A pair of these connects a rising carriage to the tail of a lever, one on each side; with two per machine we need 50 a year. Each joins two parallel 6 mm steel pins whose axes are 43 mm apart, and at every stroke turns by a few degrees on the carriage's pin and by about 23 degrees on the lever's, for hours on end. Between its collar and its clip each pin leaves 6.5 mm of length. The load is a push along the line between the pins, 113 N in normal work and 255 N if the drive stalls. It works indoors inside a cover.

Aluminium turning directly on steel pins would wear, so each end gets an oil-soaked bronze bush, 6 mm bore, 10 mm outside and 6 mm long. The link is then 6 mm thick as well, which leaves 0.5 mm of side play on the pin. Bush pressure is 113 / (6 × 6) = 3 MPa, and 7 MPa in a stall.

The outline is a plain bar with round ends, 16 mm wide, so 3 mm of metal surrounds each bush. Even in a stall that section carries only 255 / 36 = 7 MPa.

I laser-cut the outline from aluminium plate. A laser edge is too rough and tapered for a pressed bush, so the two 10 mm eyes are drilled and reamed at 43 mm centres, with a small lead-in.

The model, in build123d:

```python
"""Link."""

from build123d import *

LEAD_IN = 0.5
LINK_L, LINK_W, LINK_BUSH = 43, 16, (6, 10, 6)


def seat(d, depth=None):
    """Bores with a lead-in, at the current places."""
    CounterSinkHole(d / 2, d / 2 + LEAD_IN, depth, counter_sink_angle=90)


with BuildPart() as link:
    with BuildSketch():
        SlotCenterPoint((LINK_L / 2, 0), (0, 0), LINK_W)
    extrude(amount=LINK_BUSH[2])
    with Locations((0, 0, LINK_BUSH[2]), (LINK_L, 0, LINK_BUSH[2])):
        seat(LINK_BUSH[1])

result = link.part
```
